Make 100,000 a year of a conductor that joins a panelboard's middle phase bar to two breakers, one on the left and one on the right. Each product holds five. Sizes are in mm from the middle of its seat on the bar; x is across, z forward.

- The breaker terminals bolt down at z 25, with 10-32 screws at x ±9 that may reach 12 deep.
- The bar is 5 thick. It has a 5 mm hole at x -4, reached only from behind, and a peg 4.9 wide and 2 high at x 5.
- An insulating film leaves a window of 18.8 across by 13.5 high at the seat.
- Farther forward, from z 17.5 to 20, it passes through an opening of 35 by 15.7 in a plastic cover. Stay at least 1 clear of its walls, so that the gap breaks the surface path.
- One connector may have to carry the full 125 A.
- Tightening a breaker screw must not turn it.

The breaker pad lies straight in front of the bar, so a solid block is the shortest path, with no bend to form. Its section stays constant: an 18 mm foot that fits the film's window widens to a 32 mm pad for the two breaker screws. That lets it be sawn in 12.7 mm lengths from drawn ETP copper, then drilled, tapped and tinned. The pad keeps 1.5 mm from the cover's opening on every side.

Less the screw and peg holes, the foot has about 190 mm², so 125 A gives 0.7 A/mm².

The breaker threads are 12 mm deep, as long as the screws may reach. The fixing thread enters from the foot and is 8.5 mm deep. Its drill point ends 10.5 mm above the foot and those of the breaker holes end at 11, so the holes do not meet. A blind hole 5 mm wide and 2.5 mm deep takes the bar's peg, 9 mm from the screw, and stops the block from turning.

CAD program (FreeCAD, mm):

```python
"""Centre connector. A block that is pegged and screwed to the centre bar, with the pad for two breakers. Origin: the middle of its foot"""

import FreeCAD as App
import Part
from FreeCAD import Vector
from math import radians, tan

INCH = 25.4
UNF10 = (4.83, INCH / 32, 4.1)  # 10-32: d, pitch, drill
DRILL_POINT = 140
MOUTH_CHAMFER = 0.15
DRILL_RUN_ON = 1.6  # pitches of drilled hole under a blind thread
SIDES = (-1, 1)
BUS_FACE = 15
PEG_HOLE = 5
PEG_HOLE_DEPTH = 2.5
PAD_FACE = 40
PAD_END, BREAKER_HOLE_X = 16, 9
LINK_WIDTH = 12.7
LINK_RISE = PAD_FACE - BUS_FACE
BLOCK_FOOT, BLOCK_SIDE = 18, 8
BLOCK_SCREW_X, BLOCK_PEG_X, BLOCK_TAP_DEPTH = -4, 5, 8.5
BREAKER_TAP_DEPTH = 12  # for breaker screws to 1/2 inch long


def symmetric(half):
    """An outline from its right half, which is given from the middle outward."""
    return [(-x, z) for x, z in reversed(half)] + list(half)


def outline(points, y=0):
    """A face through the points (x, z), at y."""
    corners = [Vector(x, y, z) for x, z in points]
    return Part.Face(Part.makePolygon(corners + corners[:1]))


def lengthwise(section, y0, y1):
    """Extrudes a section (x, z) from y0 to y1."""
    return outline(section, y0).extrude(Vector(0, y1 - y0, 0))


def blind_thread(thread, depth, point=DRILL_POINT):
    """Tapped hole with a chamfered mouth, down from the origin; the tap drill runs on under the thread."""
    d, pitch, drill = thread
    major, minor, drilled = d / 2, drill / 2, depth + DRILL_RUN_ON * pitch
    section = outline([(0, 0), (major + MOUTH_CHAMFER, 0), (major, -MOUTH_CHAMFER), (major, -depth), (minor, -depth), (minor, -drilled),
                       (0, -drilled - minor / tan(radians(point / 2)))])
    return section.revolve(Vector(0, 0, 0), Vector(0, 0, 1), 360)


def peg_hole(x, y):
    """The blind hole for a peg, in a foot that stands on z = 0."""
    return Part.makeCylinder(PEG_HOLE / 2, PEG_HOLE_DEPTH, Vector(x, y, 0))


BREAKER_HOLES = [(s * BREAKER_HOLE_X, 0) for s in SIDES]
BLOCK_HALF = [(BLOCK_FOOT / 2, 0), (PAD_END, LINK_RISE - BLOCK_SIDE), (PAD_END, LINK_RISE)]

block = lengthwise(symmetric(BLOCK_HALF), -LINK_WIDTH / 2, LINK_WIDTH / 2)

screw_hole = blind_thread(UNF10, BLOCK_TAP_DEPTH)
screw_hole.Placement = App.Placement(Vector(BLOCK_SCREW_X, 0, 0), App.Rotation(Vector(1, 0, 0), 180))
block = block.cut(screw_hole)
block = block.cut(peg_hole(BLOCK_PEG_X, 0))
for x, y in BREAKER_HOLES:
    breaker_hole = blind_thread(UNF10, BREAKER_TAP_DEPTH)
    breaker_hole.translate(Vector(x, y, LINK_RISE))
    block = block.cut(breaker_hole)

result = block
Part.show(result)
```
